Two sliding keys stop the rod of an electric cylinder from turning with its screw. They sit on opposite sides of the piston and run in grooves of the housing; side loads on the rod go elsewhere.

From the axis outward: the piston has a pocket with its floor at 13.8 mm, 17.1 mm long and 7.92 mm wide, with 2.6 mm corner radii. The piston's surface is at 17.7 mm. The groove in the anodised aluminium housing is 8.3 mm wide and ends at 22 mm. The key should stay in its pocket by itself while the piston is being fitted; after that the groove shuts it in.

The pair shares up to 1.2 N m, in both directions, about 30 N each. Travel is 75 mm at up to 60 mm/s, greased. There are two in each cylinder, so 4,000 a year.

The load is small and the contact slides, so acetal running directly on the anodised groove is enough. At 4,000 a year it is moulded.

The key is 17 x 8 x 7.5 mm. Its 8 mm width is a 0.08 mm press in the pocket, enough to hold it during fitting, and leaves 0.3 mm in the groove so that it can't bind. Its top comes to 21.3 mm from the axis, 0.7 mm short of the groove's floor, so it takes torque only.

A solid block this thick would sink as it cools and lose its width. Three cells are therefore cored from the seat, 5.5 mm deep, with 2 mm walls all round and ribs between. The ribs run from flank to flank, the way the load does. The top stays closed. The ends have 2.6 mm corners to match the pocket, and the edges are chamfered 0.3 mm.

The model, in CadQuery:

```python
"""Guide pad. A sliding key, cored from below between ribs; z = 0 is its seat."""

import cadquery as cq

EDGE = 0.3  # broken edges
PAD_L, PAD_W, PAD_H, PAD_R = 17, 8, 7.5, 2.6
PAD_WALL, PAD_CELLS = 2, 3  # ribs between the cells carry the torque from flank to flank


def pad_cores():
    pitch = (PAD_L - PAD_WALL) / PAD_CELLS
    profile = (
        cq.Sketch()
        .rect(pitch - PAD_WALL, PAD_W - 2 * PAD_WALL)
        .vertices()
        .fillet(1)
    )
    core = cq.Workplane("XY").placeSketch(profile).extrude(PAD_H - PAD_WALL, taper=2)
    return cq.Workplane("XY").rarray(pitch, 1, PAD_CELLS, 1).eachpoint(core.val())


cores = pad_cores()
pad = (
    cq.Workplane("XY")
    .box(PAD_L, PAD_W, PAD_H, centered=(True, True, False))
    .edges("|Z")
    .fillet(PAD_R)
    .faces("<Z or >Z")
    .edges()
    .chamfer(EDGE)
    .cut(cores)
)

result = pad
```
